The wrist of a hand-guided arm swings on one servo and holds the next, which rolls the handle. Datum: the swing axis, with the roll axis running forwards through it.

- Swing horns: 19.2 diameter, outer faces 37.4 apart, four M3 threads each on a 14 circle. The right one's centre screw has a 5.6 head that stands 2.4 proud. The forearm's end lies 16.8 behind the axis; swing is 90 degrees up and down.
- Roll servo: middle 42.4 ahead, 31.8 long, 24.7 high, head 10.1 to the right, tail 35.1 to the left. Its 19.2 horn faces forwards, 61.1 ahead. Covers, spline and rear stub stand out from the case by up to 1.8 in front and 2.7 behind. Its front has two holes for M2 screws, 29 to the left and 10.25 above and below the roll axis.
- The handle's holder has two lugs about 18 from the roll axis, their backs 63.7 ahead. Its body begins 66.6 ahead, and a 24 diameter boss reaches back over the horn to 60.3. The lugs need something to stop them just past 90 degrees each way, against a 3 N m twist.
- One flat lead enters from the left; another leaves over the top.
- Sideways load: 20 N, 137 ahead.
- 100 a year; dry rooms.

The roll servo lies crosswise and goes in head first from the left. The front is open round its horn, and the walls above and below it are 2.4 mm thick.

Behind it, a fork with cheeks 13.3 mm thick takes both swing horns. The sideways load is 20 × 0.137 = 2.7 N m, or about 73 N on each horn. The cheeks' 12 mm radius clears the forearm's end by 4.8 mm.

One block on the front wall stops both lugs. It is 10 × 8.6 mm and reaches 66.1 mm ahead, so it overlaps them by 2.4 mm. The twist presses with 3 N m / 18 mm, about 170 N, or 2 MPa in shear. The wall behind is grooved for the servo, so the block stands on a 1 mm pad that stiffens it. The lugs pass the pad with 0.7 mm to spare.

A keyhole slot in the left cheek takes one lead edgewise, and a clip on top holds the other. PLA printed flat keeps the cheeks' bending along the layers.

The part in FreeCAD (millimetres):

```python
"""Wrist. The origin is on the swing axis, with x forwards, y to the left and z up.

J5 is the swing servo and J6 the roll servo.
"""

import math
import FreeCAD as App
import Part
from FreeCAD import Vector

J6_AT = (42.4, 0, 0)                  # middle of the roll servo, on the wrist
HEAD = 10.1
CASE_HALF = 12.35
LEDGE = 15.9
HEAD_CORNER = 2.4
FRONT_COVER = (-34, -11.5, 7, 17)     # raised cover: from x, to x, half width, height
REAR_COVER = (-29.5, -17, 9.3, 18)
FRONT_HOLES_X = -29
HOLES_Y = 10.25
STUB_D = 6
SPLINE_TOP = 17.7
HORN_FACE = 18.7
HORN_PCD = 14
HORN_HOLE = HORN_PCD / 2 * math.sqrt(0.5)
RUNNING = 0.1
M3 = 3
M3_CLEAR = 3.2
M3_RECESS = 6.1
M3_FLOOR = 3.7
M2_CLEAR = 2.2
M2_RECESS = 4.2
M2_FLOOR = 2
M3_HEAD = (5.6, 2.4)                  # ISO 7045: diameter, height
POCKET_PLAY = 0.25
LEAD_IN = 0.5
RIB_WIDTH, FLANK_RIB_AT, LEDGE_RIB_AT, POCKET_RAMP = 1.2, 14, 10.9, 1.5      # crush ribs in the servo pockets, and their lead-in
POCKET_HALF, POCKET_LEDGE = CASE_HALF + POCKET_PLAY, LEDGE + POCKET_PLAY
M2_SEAT = LEDGE + M2_FLOOR
HORN_SEAT_D, HORN_SEAT_DEPTH, FORK_RAMP = 19.5, 0.8, (1.5, 0.7)
HEAD_WAY = (M3_HEAD[0] + 0.4, M3_HEAD[1] + 0.3)      # width and depth of the way for a drive horn's centre screw
CHEEK_R = 12
FORK_IN = HORN_FACE - HORN_SEAT_DEPTH
CLIP = (10, 11, 3.8)                  # cable clip: length, width, height
CLIP_WAIST, CLIP_BELL, CLIP_FLARE = (4.6, 1.2), (6.8, 2.4), 2      # a lead is pinched in the waist and leaves by a bell mouth
CLIP_MOUTH = 1                        # narrower than a wire
FAR = 70                              # reach of a cut that runs out of its piece
WRIST_OUT, WRIST_BOX, WRIST_MOUTH, WRIST_HALF = 31.2, (23.5, 62), 34.5, 15
WRIST_NOSE = [(29, -WRIST_OUT), (43, -28.5), (53.5, -18.5), (59.5, -3), (WRIST_BOX[1], 14)]
WRIST_FLARE, WRIST_RAMP, WRIST_RUN_OUT, WRIST_ROUND = (14, 21), 4, 13, 3
WRIST_SECTION = [(-WRIST_OUT, 9), (-29.5, 12, 2), (-28, 12), (-20.5, WRIST_HALF, 10), (WRIST_MOUTH, WRIST_HALF, 1)]
GABLE = [(-28.6, 0), (-18.5, 10.5), (-9.6, 10.5), (HEAD_CORNER - HEAD - RUNNING, CASE_HALF)]
WRIST_FRONT_OPEN, WRIST_LEAD_WINDOW = 13, (10.5, 10.5)
WRIST_SLOTS, WRIST_SLOT = (35, 48.7), [(-6.3, 24.5), (-2.1, 24.5), (6.3, 13), (2.1, 13)]
STOP_BLOCK_Y, STOP_BLOCK_Z, STOP_BLOCK_HEIGHT = (14, 24), (-9.6, -1), 4.1
STOP_PAD = (1, 13.8)                  # thickness and half height of the pad that backs the block
KEYHOLE = [(1.4, -12.5), (0.9, -11), (0.9, -10.5), (3, -9, 1), (3, -7, 1)]
KEYHOLE_X, WRIST_CLIP = 15.3, (45.5, -12)


def frame(at, x, z):
    return App.Placement(Vector(*at), App.Rotation(x, z.cross(x), z, "ZXY"))


def placed(shape, placement):
    return shape.transformed(placement.toMatrix())


X, Y, Z = Vector(1, 0, 0), Vector(0, 1, 0), Vector(0, 0, 1)
ORIGIN = (0, 0, 0)
FRONT, REAR = 1, -1
J5 = {FRONT: frame(ORIGIN, X, -Y), REAR: frame(ORIGIN, X, Y)}      # z points out through the horn
J6 = frame(J6_AT, -Y, X)


def outline(corners):
    """A closed outline. A corner is (u, v), or (u, v, radius) if it is rounded."""
    points = [Vector(c[0], c[1], 0) for c in corners]
    path = []
    for i, corner in enumerate(corners):
        at = points[i]
        if len(corner) == 3:
            radius = corner[2]
            before = (points[i - 1] - at).normalize()
            after = (points[(i + 1) % len(points)] - at).normalize()
            half = before.getAngle(after) / 2
            reach = radius / math.tan(half)
            middle = at + (before + after).normalize() * (radius / math.sin(half) - radius)
            path.append((at + before * reach, middle, at + after * reach))
        else:
            path.append((at,))
    edges = []
    for i, corner in enumerate(path):
        edges.append(Part.LineSegment(path[i - 1][-1], corner[0]).toShape())
        if len(corner) == 3:
            edges.append(Part.Arc(*corner).toShape())
    return Part.Face(Part.Wire(edges))


def rectangle(u0, u1, v0, v1):
    return outline([(u0, v0), (u1, v0), (u1, v1), (u0, v1)])


def both_v(half):
    """Half an outline and its mirror image about v = 0."""
    return [*half, *[(c[0], -c[1], *c[2:]) for c in reversed(half) if c[1]]]


def both_u(half):
    return [*half, *[(-c[0], *c[1:]) for c in reversed(half) if c[0]]]


def cylinders(diameter, places, z0, z1):
    return [Part.makeCylinder(diameter / 2, z1 - z0, Vector(x, y, z0)) for x, y in places]


def along_x(face, x0, x1):
    """Extrudes a face drawn in (y, z)."""
    return placed(face, frame((x0, 0, 0), Y, X)).extrude(X * (x1 - x0))


def along_y(face, y0, y1):
    """Extrudes a face drawn in (x, z)."""
    return placed(face, frame((0, y0, 0), X, -Y)).extrude(Y * (y1 - y0))


def along_z(face, z0, z1):
    """Extrudes a face drawn in (x, y)."""
    return face.translated(Z * z0).extrude(Z * (z1 - z0))


def loft_x(sections):
    """A ruled loft through centred rectangles (x, width, height)."""
    wires = []
    for x, width, height in sections:
        face = rectangle(-width / 2, width / 2, -height / 2, height / 2)
        wires.append(placed(face, frame((x, 0, 0), Y, X)).OuterWire)
    return Part.makeLoft(wires, True, True)


HORN_HOLES = [(i * HORN_HOLE, j * HORN_HOLE) for i in (1, -1) for j in (1, -1)]


def rib(at, wall, tip):
    """The corners (along, across) of a crush rib that stands on a wall."""
    return [(at - RIB_WIDTH, wall), (at - RIB_WIDTH / 2, tip), (at + RIB_WIDTH / 2, tip), (at + RIB_WIDTH, wall)]


def pocket_section():
    """Across a servo in (y, z): the walls stand clear, and two crush ribs in each of the four touch the case."""
    quarter = [*rib(LEDGE_RIB_AT, POCKET_LEDGE, LEDGE), (POCKET_HALF, POCKET_LEDGE),
               *[(y, z) for z, y in reversed(rib(FLANK_RIB_AT, POCKET_HALF, CASE_HALF))]]
    return outline(both_u(both_v(quarter)))


def pocket_mouth(x, outward=1):
    """The lead-in on all four sides of a pocket that opens at x."""
    return loft_x([(level, 2 * (CASE_HALF + play), 2 * (LEDGE + play))
                   for level, play in ((x - outward * POCKET_RAMP, 0), (x, POCKET_PLAY + LEAD_IN))])


def case_fixing():
    """Holes and recesses for the two M2 screws on the front of a servo."""
    places = [(FRONT_HOLES_X, y) for y in (HOLES_Y, -HOLES_Y)]
    holes = cylinders(M2_CLEAR, places, LEDGE, M2_SEAT) + cylinders(M2_RECESS, places, M2_SEAT, FAR)
    return holes[0].multiFuse(holes[1:]).removeSplitter()


def horn_fixing(side):
    """A horn's seat, open toward -x as the link slides on, with four recessed M3 holes and room for a drive horn's centre screw."""
    seat, r = HORN_FACE + M3_FLOOR, HORN_SEAT_D / 2
    head_r, head_top = HEAD_WAY[0] / 2, HORN_FACE + HEAD_WAY[1]
    face = Vector(0, 0, HORN_FACE)
    ramp = Part.makeCylinder(CHEEK_R + FORK_RAMP[0], 2 * FORK_RAMP[1], face)
    ramp = ramp.cut(Part.makeCone(CHEEK_R - FORK_RAMP[0], CHEEK_R + FORK_RAMP[0], 2 * FORK_RAMP[1], face))
    ramp = ramp.common(along_z(rectangle(-FAR, 0, -r, r), -FAR, FAR))
    slide = outline(both_u([(r, HORN_FACE), (r, FORK_IN + LEAD_IN), (r + LEAD_IN, FORK_IN)]))
    holes = [Part.makeCone(r + LEAD_IN, r, LEAD_IN, Vector(0, 0, FORK_IN)),
             Part.makeCylinder(r, HORN_SEAT_DEPTH - LEAD_IN, Vector(0, 0, FORK_IN + LEAD_IN)),
             along_x(slide, -CHEEK_R - 1, 0),
             ramp]
    if side == FRONT:
        holes += cylinders(2 * head_r, [(0, 0)], HORN_FACE, head_top)
        # the groove opens into the two holes beside it, so that no skin stays between them
        holes.append(along_z(rectangle(-CHEEK_R - 1, 0, -head_r, head_r), HORN_FACE, head_top))
        holes.append(along_z(rectangle(-HORN_HOLE - M3 / 2, M3 / 2 - HORN_HOLE, -HORN_HOLE, HORN_HOLE), HORN_FACE, head_top))
    holes += cylinders(M3_CLEAR, HORN_HOLES, HORN_FACE, seat)
    holes += cylinders(M3_RECESS, HORN_HOLES, seat, FAR)
    return holes[0].multiFuse(holes[1:]).removeSplitter()


def lead_way(length):
    """The way of a flat lead along x: a waist that pinches it, between two bell mouths."""
    end = length / 2
    return loft_x([(-end, *CLIP_BELL), (CLIP_FLARE - end, *CLIP_WAIST), (end - CLIP_FLARE, *CLIP_WAIST), (end, *CLIP_BELL)])


def cable_clip():
    """Two hooks on z = 0 that grip a lead running along x; it snaps in edgewise between them."""
    length, width, height = CLIP
    middle, mouth = CLIP_BELL[1] / 2, CLIP_MOUTH / 2
    clip = along_x(outline(both_u([(width / 2, -1), (width / 2, height, 1)])), -length / 2, length / 2)
    clip = clip.cut(lead_way(length).translated(Z * middle))
    return clip.cut(along_x(outline(both_u([(mouth, middle), (mouth, height - LEAD_IN), (mouth + LEAD_IN, height)])), -length / 2, length / 2))


back, front = WRIST_BOX
pad, pad_half = STOP_PAD

nose = Part.BSplineCurve()
nose.interpolate(Points=[Vector(x, y, 0) for x, y in WRIST_NOSE], InitialTangent=X, FinalTangent=Y)
rest = Part.makePolygon([Vector(x, y, 0) for x, y in
                         (WRIST_NOSE[-1], (front, WRIST_MOUTH), (-FAR, WRIST_MOUTH), (-FAR, -WRIST_OUT), WRIST_NOSE[0])])
plan = Part.Face(Part.Wire([nose.toShape(), *rest.Edges]))

box = along_x(outline(both_v(WRIST_SECTION)), back, front)
box = box.common(along_y(outline(both_v([(back, -CHEEK_R), (back + WRIST_RAMP, -WRIST_HALF), (front, -WRIST_HALF)])), -FAR, FAR))
run_out = outline([(back, WRIST_ROUND - WRIST_OUT), (back + WRIST_RUN_OUT, -WRIST_OUT), (back + WRIST_RUN_OUT, -FAR), (back, -FAR)])
for side in (1, -1):
    reach = Vector(0, 1, side).normalize() * (2 * WRIST_ROUND)
    box = box.cut(run_out.translated(Z * (side * CHEEK_R) - reach).extrude(reach * 2))

flanks = along_x(pocket_section(), -FAR, HEAD - HEAD_CORNER)
flanks = flanks.fuse(pocket_mouth(-WRIST_MOUTH, outward=-1)).removeSplitter()

sides = Part.makePolygon([Vector(0, CHEEK_R, 0), Vector(front, CHEEK_R, 0), Vector(front, -CHEEK_R, 0), Vector(0, -CHEEK_R, 0)])
end = Part.Arc(Vector(0, -CHEEK_R, 0), Vector(-CHEEK_R, 0, 0), Vector(0, CHEEK_R, 0)).toShape()
wrist = along_y(Part.Face(Part.Wire([*sides.Edges, end])), -WRIST_OUT, WRIST_OUT)
wrist = wrist.makeFillet(WRIST_ROUND, [e for e in wrist.Edges
                                       if abs(abs(e.CenterOfMass.y) - WRIST_OUT) < 1e-4 and e.CenterOfMass.x < front - 1])
flare = along_z(outline([(WRIST_FLARE[0], WRIST_OUT), (WRIST_FLARE[1], WRIST_MOUTH), (back, WRIST_MOUTH), (back, WRIST_OUT)]),
                WRIST_ROUND - CHEEK_R, CHEEK_R - WRIST_ROUND)
wrist = wrist.fuse(flare).removeSplitter()
wrist = wrist.fuse(box).removeSplitter()
wrist = wrist.common(along_z(plan, -FAR, FAR)).removeSplitter()
wrist = wrist.cut(along_z(outline(both_v([(back, -FORK_IN, 2), (-FAR, -FORK_IN)])), -FAR, FAR))
for side in (FRONT, REAR):
    wrist = wrist.cut(placed(horn_fixing(side), J5[side]))

# the roll servo goes in head first from the left; the pocket's gable opens through the nose
pocket_back = J6_AT[0] - POCKET_LEDGE
wrist = wrist.cut(along_x(outline(both_v([*GABLE, (WRIST_FRONT_OPEN, CASE_HALF)])), pocket_back, FAR)).removeSplitter()
gable_edges = [e for e in wrist.Edges
               if e.CenterOfMass.y < GABLE[1][0] and abs(e.CenterOfMass.z) < GABLE[1][1] - 1 and e.CenterOfMass.x > J6_AT[0]]
wrist = wrist.makeChamfer(LEAD_IN, gable_edges)
wrist = wrist.cut(placed(flanks, J6))
for side, (_, end, half, height) in ((FRONT, FRONT_COVER), (REAR, REAR_COVER)):
    half += POCKET_PLAY
    wrist = wrist.cut(along_x(rectangle(-end - POCKET_PLAY, FAR, -half, half), J6_AT[0], J6_AT[0] + side * (height + POCKET_PLAY)))
# grooves for the rear stub and the spline
stub = STUB_D / 2 + POCKET_PLAY
wrist = wrist.cut(along_x(rectangle(-stub, FAR, -stub, stub), back, J6_AT[0] + SPLINE_TOP + POCKET_PLAY))

# the roll stop's block stands on a pad that stiffens the grooved front wall
wrist = wrist.fuse(along_y(outline(both_v([(front, pad_half), (front + pad, pad_half - pad)])), STOP_BLOCK_Y[0], WRIST_MOUTH)).removeSplitter()
wrist = wrist.fuse(along_x(rectangle(*STOP_BLOCK_Y, *STOP_BLOCK_Z), front, front + STOP_BLOCK_HEIGHT)).removeSplitter()
wrist = wrist.cut(placed(case_fixing(), J6))

# slanted vents, and the ways for the leads
for x in WRIST_SLOTS:
    wrist = wrist.cut(along_z(outline(WRIST_SLOT).translated(X * x), -FAR, FAR))
wrist = wrist.cut(along_x(rectangle(WRIST_LEAD_WINDOW[0], FORK_IN, -WRIST_LEAD_WINDOW[1], WRIST_LEAD_WINDOW[1]), back - 2, pocket_back))
wrist = wrist.cut(along_y(outline(both_u(KEYHOLE)), 0, FAR).translated(X * KEYHOLE_X))
wrist = wrist.fuse(cable_clip().translated(Vector(*WRIST_CLIP, WRIST_HALF))).removeSplitter()

result = wrist
Part.show(result)
```
